A bird cage has a droppings tray that slides out over this rail. The rail ties the feet of two corner posts together and holds up the base frame behind it. Take the tray's sliding plane as height zero.

- The posts are 10 mm square, with inner faces 590 mm apart.
- The rail must not rise above zero. The stand's seat lies 12 mm below zero, and the rail should not rest on it.
- Two M4 screws run horizontally from outside into the base frame, 5 mm below zero and 203 mm either side of the middle.
- Base, tray and litter weigh up to 5 kg, shared by a front and a back rail: 25 N each, through the screws.
- An 80 µm coat follows welding.
- Each cage needs two, so 40,000 a year.

There are 12 mm between seat and tray. A 10 mm square tube with its top at the sliding plane leaves 2 mm above the seat, so the cage stands on its posts and does not rock on this rail.

The load is small. Each screw brings 12.5 N, 92 mm from the post: 1,150 N·mm on about 90 mm³, or 13 MPa. A 1 mm wall in S235 mild steel is ample, and it welds well to the posts.

The ends are sawn square to 590 mm and closed by the posts. The only holes are two of 4.8 mm, drilled through both walls at mid-height. That is 0.8 mm over the screw, enough to absorb coating and small errors between two welded frames. With the holes on the middle line, front and back can use the same rail.

CAD program (OpenSCAD, mm):

```openscad
// Bottom rail.
//
// The origin is the tube's middle, 5 mm below the tray's sliding plane.
// x runs along the rail, y is up and z points outward, along the screws.

$fn = 96;

TUBE = 10;
TUBE_WALL = 1;
TUBE_R = 1.5;
CAGE_W = 610;
INNER_W = CAGE_W - 2 * TUBE;
RAIL_SCREWS = [-203, 203];
M4_HOLE = 4.8;

length = INNER_W;
size = TUBE;
bore_size = size - 2 * TUBE_WALL;
eps = 0.01;

module rounded_square(size, r) {
    offset(r = r)
        square(size - 2 * r, center = true);
}

module tube() {
    rotate([90, 0, 90])
        linear_extrude(height = length, center = true)
            difference() {
                rounded_square(size, TUBE_R);
                rounded_square(bore_size, TUBE_R - TUBE_WALL);
            }
}

difference() {
    tube();
    for (x = RAIL_SCREWS)
        translate([x, 0, 0])
            cylinder(d = M4_HOLE, h = size + 2 * eps, center = true);
}
```
